Magnets outside this part pull an armature inside it, so that a shaft in ultra-high vacuum slides 75 mm and turns endlessly without a moving seal. All places run outward from the sealing face of its flange, which has a 25.43 mm bore and an inner face at 1.2 mm: a shaft bush 23.4 mm across enters the inner end at -40 mm and is held by two opposite M2.5 screws at -34 mm; a 22.8 mm armature and a carriage on plastic wheels, 23.5 mm across their crowns, travel inside, the carriage as far as 155.2 mm; and a plug 24.8 mm across, with a spigot 2 mm long, closes the outer end. Hand-moved bushes of 25.5 mm bore slide on the outside from 12.7 to 137.7 mm and come off over the plug before each 200 °C bake. It bears 1 bar from outside, and 50 are needed a year.

The wall must hold vacuum, let the magnets' field through and serve as a track on both sides. 316L is practically non-magnetic and welds well. The part is made from drawn tube, turned at its end, ground outside and honed inside where the wheels roll.

With 25.4 mm outside and 23.6 mm bore, the wall is 0.9 mm, which keeps magnets and armature close. Air pressure hardly loads it: at the thinnest place, 0.6 mm, the stress is 0.1 x 12.4 / 0.6 = 2.1 MPa.

Inward of the flange the outside stays at 26 mm. This leaves a shoulder that meets the flange's inner face, sets the tube's reach and is welded there.

The last 4 mm are necked to 24.8 mm, so the plug's weld lies 0.3 mm below the surface on which the bushes slide off. The tube ends at 158 mm, which leaves 0.8 mm between the carriage and the plug's spigot.

The model, in CadQuery:

```python
"""Drive tube. Its collar seats in the flange. The far end is necked, so that the plug's weld lies 0.3 under the diameter on which the bushes slide."""

import cadquery as cq

RECESS_FLOOR = 1.2
CLEAR_M2_5 = 2.7
DRIVE_TUBE_D, DRIVE_TUBE_BORE, DRIVE_TUBE_BOTTOM, DRIVE_TUBE_TOP = 25.4, 23.6, -40, 158
DRIVE_COLLAR_D, PLUG_D, WELD_NECK_L, WELD_NECK_TAPER = 26, 24.8, 4, 1
GUIDE_SCREW_Z = 6


def profile(*corners):
    """Half section of a turned piece, from (diameter, z) corners."""
    return cq.Workplane("XZ").polyline([(d / 2, z) for d, z in corners]).close()


neck = DRIVE_TUBE_TOP - WELD_NECK_L
tube = profile((DRIVE_TUBE_BORE, DRIVE_TUBE_BOTTOM), (DRIVE_COLLAR_D, DRIVE_TUBE_BOTTOM), (DRIVE_COLLAR_D, RECESS_FLOOR), (DRIVE_TUBE_D, RECESS_FLOOR),
               (DRIVE_TUBE_D, neck - WELD_NECK_TAPER), (PLUG_D, neck), (PLUG_D, DRIVE_TUBE_TOP), (DRIVE_TUBE_BORE, DRIVE_TUBE_TOP)
               ).revolve(360, (0, 0, 0), (0, 1, 0))
screw_hole = (
    cq.Workplane("YZ", origin=(0, 0, DRIVE_TUBE_BOTTOM + GUIDE_SCREW_Z))
    .circle(CLEAR_M2_5 / 2)
    .extrude(DRIVE_COLLAR_D, both=True)
)

result = tube.cut(screw_hole)
```
